A small tracked robot looks out through a camera hole in each end wall. This part frames and guards the camera's window and the infrared lamp below it, on the outside of the wall.

All positions are from the lens axis, on the flat wall:
- Window: 29.4 × 31.4 mm with 3 mm corner radii, 3 mm thick, centred on the axis.
- Lamp: body 41.4 × 27.4 mm with 3 mm corner radii, 4 mm thick, centred 37 mm below; its LEDs stand 6 mm off the wall.
- Six M4 screws, with heads 2.2 mm high, pass through 4.5 mm holes in the wall into the camera's carrier, at 27 mm to each side and at 16 mm above, 17 and 52 mm below.
- Room: 55 mm to each side, 30 mm up, 75 mm down.
- The 60 kg robot bumps into walls and furniture at walking pace, in rain and mud.
- 200 a year.

The part has to surround two glued-on pieces and share the carrier's screws, so a flat plate is enough. It is laser-cut from 8 mm 6061 and painted; nothing needs bending or milling.

The plate is 72 × 88 mm. Its openings are 30 × 32 and 42 × 28 mm, which leaves 0.3 mm round window and lamp. The screws have 0.25 mm of play in the plate and as much in the wall, so it is their clamping that keeps the plate off both when it is knocked: at 2 kN each and a friction of 0.15, the six hold 1.8 kN, three times the robot's weight. A 7 mm bar remains between the openings.

At 8 mm the plate stands 5 mm proud of the window and 2 mm proud of the LEDs. The screw heads reach 10.2 mm from the wall, so a flat obstacle touches them first. A chair leg that fits into the 46 mm between the heads meets the plate instead; from a 5 mm plate the LEDs would stand 1 mm out, and the leg would strike them. The screws are M4 × 16, which reach 5 mm into the carrier's threads. Before the plate is made, the camera's picture must be checked for the deeper frame's edges: seen from the lens's front, 3 mm behind the wall's face, they lie 54° to each side of the axis.

Six 4.5 mm holes take the screws. Rain could run behind the plate and through the wall's holes into the hull, so the plate is laid on flange sealant, with a little more under the screw heads. The outer edge keeps at least 6.7 mm of metal beside each hole. All corners have a 3 mm radius.

CAD program (CadQuery, mm):

```python
"""Nose plate. x runs across the wall, y up it and z out of it, from the wall's face; the lens axis is at x = 0, y = 165."""

import cadquery as cq


def grid(us, vs):
    return [(u, v) for u in us for v in vs]


def both(size):
    return -size, size


CLEAR = {3: 3.4, 4: 4.5, 5: 5.5, 6: 6.6, 8: 9}
LENS_Z = 165
INFRARED_Z = 128
NOSE_PLATE_T = 8  # 2 proud of the lamp's LEDs
NOSE_SCREWS = grid(both(27), (113, 148, 181))


def centred(size, centre, r):
    """A block as thick as the plate, with its upright edges rounded."""
    return (
        cq.Workplane("XY")
        .center(*centre)
        .rect(*size)
        .extrude(NOSE_PLATE_T)
        .edges("|Z")
        .fillet(r)
    )


plate = (
    centred((72, 88), (0, (103 + 191) / 2), 3)
    .cut(centred((30, 32), (0, LENS_Z), 3))
    .cut(centred((42, 28), (0, INFRARED_Z), 3))
    .faces(">Z")
    .workplane(origin=(0, 0, NOSE_PLATE_T))
    .pushPoints(NOSE_SCREWS)
    .hole(CLEAR[4])
)

result = plate
```
